Background: a vacuum gripper hangs from a robot's wrist on an upright steel tube, 88.9 mm across, welded to a level foot of 220 x 280 x 6 mm. Swinging a 100 kg carton puts about 150 N m on the joint between them. Stiffen it.

- Four stiffeners stand on the foot round the tube, at 45° to the foot's sides.
- Screwdrivers pass upright beside the tube in lanes 16 mm wide, on a 120 circle, 22.5° to either side of each stiffener.
- An air hose of 10 mm and two 5 mm leads come down beside the tube. They need a guide on one stiffener, with a rubber lining 2.5 mm thick.
- 480 a year, all alike.

A flat triangle does this job best: it is stiff in the plane where the joint wants to fold. It is laser-cut from 8 mm S235 and welded along both straight edges.

It runs 72 mm out on the foot and 102 up the tube. At 45° its tip stays well inside the foot. At the drivers' circle, 11 mm remains between the plate and each lane.

The corners are blunt, 6 mm high at the foot and 12 wide at the top, so that a weld can run round them without burning them away.

The inner corner is cut off at 45°, 8 mm along each edge, because the weld between tube and foot runs through it. With a square corner, a bead with 4 mm legs would hold the plate about 2 mm off both, too far for sound welds. The cut clears that bead by nearly 3 mm.

An eye of 26 mm takes hose and leads, with 21 left inside its lining. Its centre lies 28 mm from both welded edges. That leaves 15 mm of steel toward each weld and nearly 13 toward the slope. Only one of the four uses its eye, but with the eye in all of them there is one shape to cut and none to mix up.

The model, in build123d:

```python
"""Spacer rib."""

from functools import cache
from build123d import *

STANDING = (Align.CENTER, Align.CENTER, Align.MIN)
CUT = Mode.SUBTRACT


def level(points, z):
    return [(x, y, z) for x, y in points]


TOE = 6
RIB = (72, 102)
RIB_TOP = 12
RIB_SNIPE = 8  # clears the weld between tube and foot
RIB_T = 8
RIB_EYE = 26
RIB_EYE_AT = (28, 28)


def disc(d, z0, z1, mode=Mode.ADD, at=((0, 0),)):
    with Locations(*level(at, z0)):
        Cylinder(d / 2, z1 - z0, align=STANDING, mode=mode)


def outline(points, plane=Plane.XY):
    with BuildSketch(plane) as sketch:
        Polygon(*points, align=None)
    return sketch.sketch


@cache
def make_spacer_rib():
    with BuildPart() as part:
        extrude(outline([(RIB_SNIPE, 0), (RIB[0], 0), (RIB[0], TOE), (RIB_TOP, RIB[1]), (0, RIB[1]), (0, RIB_SNIPE)]), RIB_T)
        disc(RIB_EYE, 0, RIB_T, CUT, [RIB_EYE_AT])
    return part.part


result = make_spacer_rib()
```
